This shaft takes torque from a worm gearbox, through a flange bearing, to the overhung sprocket of a rubber track.

Distances are outward from the gearbox's middle.
- Gearbox: hollow shaft, 25 mm bore with an 8 mm keyway, from -56 to 56. It must not be loaded endwise.
- Flange bearing: inner ring with a 25 mm bore and 1 mm chamfers, from 66.7 to 100.8, centred at 81.
- Sprocket hub: 25 mm bore with an 8 mm keyway, from 100.8 to 175. Hub and bearing ring must be clamped together endwise from outside.
- The track pulls at 146: 2,430 N at rated torque, 3,360 N at worst.
- Torque: 84 N m rated, 168 peak, reversing.
- 60 rpm; mud outside the bearing. 200 a year.

The sprocket overhangs the bearing by 65 mm, so the shaft bends as it turns: 2,430 x 65 = 158 N m, or 103 MPa at 25 mm. The worst pull gives 142. Collar and keyways add notches, so I turn it from 42CrMo4 bar, bought hardened and tempered.

A 31 mm collar between gearbox and bearing is the stop for the clamped stack. Its corners have a 1 mm radius, as much as the ring's chamfer admits. It stays 1.5 mm clear of the gearbox, so the shaft floats there.

Both keyways are 63 mm long, milled on the same side. The key's flank in the hub sees 84,000 / (12.5 x 3 x 55) = 41 MPa, twice that at peak. The shaft is 229 mm long and ends 1 mm inside the hub, so that a washer and an M8 bolt in its end press on the hub.

The model, in FreeCAD:

```python
"""Drive shaft. Its inner end lies on z = 0, and both keyways face +x. The hub clamps the flange bearing against its collar, and it floats in the gearbox."""

import FreeCAD as App
import Part
from FreeCAD import Vector

TRACK_X = 245
GEAR_X = 99
GEAR_FACE = 53
GEAR_PILOT_H = 3
GEAR_END = GEAR_FACE + GEAR_PILOT_H
PLATE_X = GEAR_X + GEAR_FACE
PLATE_T = 12
UCF_INNER_W = 34.1
UCF_INNER_AT = 1.7
SHAFT_D, SHAFT_PLAY, COLLAR_D, COLLAR_R, COLLAR_PLAY, SHAFT_SHORT, SHAFT_TAP_L = 25, 0.01, 31, 1, 1.5, 1, 20
KEY_W = 8
KEY_L = 63
KEY_DEPTH = 4
DRIVE_HUB_L = 44
DRIVE_FLANGE_T = 10
SPROCKET_T = 10
DRIVE_HUB_X = TRACK_X - SPROCKET_T / 2 - DRIVE_FLANGE_T
DRIVE_BOSS_L = DRIVE_HUB_X - PLATE_X - PLATE_T - UCF_INNER_AT - UCF_INNER_W
SHAFT_X = GEAR_X - GEAR_END + SHAFT_SHORT
COLLAR_FROM = GEAR_X + GEAR_END + COLLAR_PLAY - SHAFT_X
COLLAR_TO = PLATE_X + PLATE_T + UCF_INNER_AT - SHAFT_X
SHAFT_L = DRIVE_HUB_X + DRIVE_HUB_L - SHAFT_SHORT - SHAFT_X
GEAR_KEY_AT = GEAR_X - SHAFT_X
HUB_KEY_AT = DRIVE_HUB_X + (DRIVE_HUB_L - DRIVE_BOSS_L) / 2 - SHAFT_X


def keyway(at):
    x = SHAFT_D / 2 - KEY_DEPTH
    r = KEY_W / 2
    low, high = at - KEY_L / 2, at + KEY_L / 2
    a, b = Vector(x, r, low + r), Vector(x, r, high - r)
    c, d = Vector(x, -r, high - r), Vector(x, -r, low + r)
    slot = Part.Wire([
        Part.LineSegment(a, b).toShape(),
        Part.Arc(b, Vector(x, 0, high), c).toShape(),
        Part.LineSegment(c, d).toShape(),
        Part.Arc(d, Vector(x, 0, low), a).toShape(),
    ])
    return Part.Face(slot).extrude(Vector(KEY_DEPTH, 0, 0))


seat = (SHAFT_D - SHAFT_PLAY) / 2
shaft = Part.makeCylinder(seat, SHAFT_L)
shaft = shaft.makeChamfer(1, [e for e in shaft.Edges if isinstance(e.Curve, Part.Circle)])

collar = Part.makeCylinder(COLLAR_D / 2, COLLAR_TO - COLLAR_FROM, Vector(0, 0, COLLAR_FROM))
shaft = shaft.fuse(collar).removeSplitter()
corners = [e for e in shaft.Edges
           if isinstance(e.Curve, Part.Circle) and abs(e.Curve.Radius - seat) < 1e-4
           and min(abs(e.Curve.Center.z - at) for at in (COLLAR_FROM, COLLAR_TO)) < 1e-4]
shaft = shaft.makeFillet(COLLAR_R, corners)

for at in (GEAR_KEY_AT, HUB_KEY_AT):
    shaft = shaft.cut(keyway(at))
shaft = shaft.cut(Part.makeCylinder(8 / 2, SHAFT_TAP_L, Vector(0, 0, SHAFT_L - SHAFT_TAP_L)))

result = shaft
Part.show(result)
```
